We need the right half of the carrying handle for a 0.72 kg toy car. Measure x rearward from the front axle, z up from the floor and y from the centre plane, in mm.

In front, the handle enters the launcher through a wall 1.8 thick. The wall's inner face is at x 109, leaning 7°, and its opening there is 12.15 in half-width, from z 112 to 119. The handle must not pull out rearward. At the rear, a pillar 7.8 in diameter crosses the body at (240, 115), under a deck slot 10 long and 4.2 in half-width. A post stands before the rear leg; its back runs from (211.2, 146.7) to (239, 114). The deck rises from (94, 93) to (247, 124), and a child's fingers go between it and the grip.

The left half brings a 2.6 tapping screw at (212.3, 151), its head on the left. A child may lift with 90 N at x 165. Quantity: 100,000 a year.

Lifting with 90 N makes the handle a beam between the launcher's wall and the pillar, 132 mm apart. The moment under the hand is 90 x 57 x 75/132 = 2,900 N mm. A box 24 mm wide and 7.1 mm deep with 1.6 mm walls takes that with about 17 MPa, well under the yield of ABS, so I mould this half in ABS as an open channel parted on the centre plane.

The ends need no screws of their own. A tab beside the front end stands behind the launcher's wall and stops it pulling out. It is 5.4 mm high: with its lower edge 0.6 mm lower, its rear corner would hang 0.5 mm below the grip and lock in the mould. At the rear, an eye of 12.2 mm hangs round the pillar; it is 4 mm wide in this half and carries its share of 39 N. One screw near the top of the rear leg then closes the handle, and cuts its thread in an 8 mm deep pilot here.

The grip has about 24 mm of height under it for fingers. A pad widens it to 14.5 mm a side, and bevels take the corners off its top. Solid behind the pad, the side would be 14.5 - 10.4 = 4.1 mm thick against 1.6 mm elsewhere, and the pad's face would sink. So the channel has a slot 1.2 mm high and 2 mm deep into the back of the pad, which leaves 2.1 mm outside it. The slot lies about 0.3 mm below the middle of the pad's height, which keeps 1.3 mm of plastic between it and the bevel.

The part in CadQuery (millimetres):

```python
"""Handle right. Here x is the brief's x, y is its height z, and the half reaches from the centre plane toward -z."""

import math
import cadquery as cq

THIN = 1.6  # covers and small shells
DRAFT = 1
RIB_DRAFT = 0.6
SKIN = 0.95  # ribs and bosses end this far under the outside
PILOT = 2.05
WELL = 5.4
PILLAR = 7.8
GRIP = 8  # depth of a pilot hole
BARREL_Z, PITCH = 129, 7
BODY_SCREWS = [(240, 115), (104, 33.5), (256, 43), (256, 88), (158, 30.5)]
HANDLE_SIDE = [(107.2, 118.2), (213, 156), (247, 124.3), (233.3, 121.5), (211.5, 147.1), (106.3, 111.3)]
HANDLE_PLAN = [(90, 12), (183, 12), (195, 16), (214, 16), (252, 22.5)]  # x, half-width
GRIP_PAD, GRIP_PAD_Y = [(139, 128.7), (189, 146.5), (190.8, 141.2), (140.7, 124.1)], 14.5
PAD_SLOT, PAD_SLOT_Y = [(141.6, 127.3), (188.4, 143.7), (188.8, 142.6), (142, 126.2)], 12.4  # cores the pad from behind, clear of the bevel
HANDLE_BEVELS = [(38, 84, 10.2, 33), (90, 102, 13, 20)]  # from, to along the grip, half-width of its top there, slope
HANDLE_SCREW = (212.3, 151)
EYE_D, EYE_NECK, EYE_Y, HANDLE_FLANGE_Y = 12.2, 9.6, 4, 15


def tan(angle):
    return math.tan(math.radians(angle))


def toward(point, length, angle):
    return point[0] + length * math.cos(math.radians(angle)), point[1] + length * math.sin(math.radians(angle))


def turned(point, origin, angle):
    return toward(toward(origin, point[0], angle), point[1], angle + 90)


def on_car(u, w):
    """A place on the launcher, as (x, z) of the car."""
    return turned((u, w), (0, BARREL_Z), -PITCH)


def set_in(points, inset):
    """The corners of a polygon whose sides have moved in by inset."""
    ends = [(cq.Vector(a), cq.Vector(b)) for a, b in zip(points, [*points[1:], points[0]])]
    hand = math.copysign(1, sum(a.cross(b).z for a, b in ends))
    sides = []
    for a, b in ends:
        way = (b - a).normalized()
        sides.append((a + cq.Vector(-way.y, way.x) * (hand * inset), way))
    corners = [p + u * ((q - p).cross(v).z / u.cross(v).z) for (p, u), (q, v) in zip([sides[-1], *sides], sides)]
    return [(p.x, p.y) for p in corners]


def prism(points, z0, z1, angle=DRAFT):
    """The polygon drawn from z0 to z1, narrowing by the draft angle on its way; a negative angle widens it."""
    if angle < 0:  # drawn from its wide end
        points = set_in(points, abs(z1 - z0) * tan(angle))
        z0, z1, angle = z1, z0, -angle
    return cq.Workplane("XY", origin=(0, 0, z0)).polyline(points).close().extrude(z1 - z0, taper=angle)


def peg(point, d, z0, z1, angle):
    """A round prism, of diameter d at z0."""
    height = z1 - z0
    return cq.Workplane(obj=cq.Solid.makeCone(d / 2, d / 2 - height * tan(angle), height, cq.Vector(*point, z0)))


def handle_form(inset):
    a, b, c, d, e, f = HANDLE_SIDE
    plan = [*HANDLE_PLAN, (HANDLE_PLAN[-1][0], -10), (HANDLE_PLAN[0][0], -10)]
    corners = set_in([a, b, c, d, f], inset)
    side = cq.Sketch().polygon([*corners, corners[0]]).vertices(">Y").fillet(7 - inset)
    # the hollow under the grip, with its sides carried on past the handle
    hollow = [e, *((2 * p[0] - e[0], 2 * p[1] - e[1]) for p in (f, d))]
    form = (
        cq.Workplane("XY")
        .placeSketch(side)
        .extrude(30, taper=DRAFT)
        .cut(prism(set_in(hollow, -inset), 0, 30, -DRAFT))
        .intersect(cq.Workplane("XZ").polyline(set_in(plan, inset)).close().extrude(200, both=True))
    )
    if not inset:
        form = form.edges().filter(lambda e: e.BoundingBox().zmin > 10 and e.BoundingBox().xlen > 3).fillet(1)
        form = form.union(prism(GRIP_PAD, 0, GRIP_PAD_Y).edges("not <Z").fillet(0.8))
        along = cq.Vector(b) - cq.Vector(a)
        for start, end, y, slope in HANDLE_BEVELS:
            across_grip = cq.Plane(
                origin=cq.Vector(a) + along.normalized() * start, xDir=cq.Vector(0, 0, 1), normal=along * -1
            )
            form = form.cut(
                cq.Workplane(across_grip)
                .polyline([(y - 1, tan(slope)), (y + 8, -8 * tan(slope)), (y + 8, tan(slope))])
                .close()
                .extrude(start - end)
            )
    return form


x, z = BODY_SCREWS[0]
fittings = peg(HANDLE_SCREW, PILLAR, 0, 20, -RIB_DRAFT).intersect(handle_form(SKIN))

# hangs on a pillar of the body
x0, x1 = x - EYE_NECK / 2, x + EYE_NECK / 2
eye = (
    peg((x, z), EYE_D, 0, EYE_Y, DRAFT)
    .union(prism([(x0, z + 1), (x1, z + 1), (x1, z + 9.3), (x0, z + 9.3)], 0, EYE_Y))
    .cut(peg((x, z), PILLAR + 0.25, 0, EYE_Y, -DRAFT))
)

# behind the launcher's wall, and nowhere below the grip
flange = prism(
    [on_car(u, w) for u, w in ((108, -3.4), (109.6, -3.4), (109.6, 2), (108, 2))],
    HANDLE_PLAN[0][1] - 1.2,
    HANDLE_FLANGE_Y,
)

half = (
    handle_form(0)
    .union(eye)
    .union(flange)
    .cut(handle_form(THIN))
    .cut(prism(PAD_SLOT, PAD_SLOT_Y, 0, -RIB_DRAFT))
    .union(fittings)
)

# The screw enters by a well in the left half, and cuts its thread in the right.
half = (
    half.cut(peg(HANDLE_SCREW, WELL, GRIP + 1.5, 20, -RIB_DRAFT))
    .cut(peg(HANDLE_SCREW, PILOT, 0, GRIP, RIB_DRAFT))
    .cut(peg(HANDLE_SCREW, PILOT + 0.6, 0, 0.4, 45))
)

# The half for the right is the mirror image of the one drawn.
result = half.mirror("XY")
```
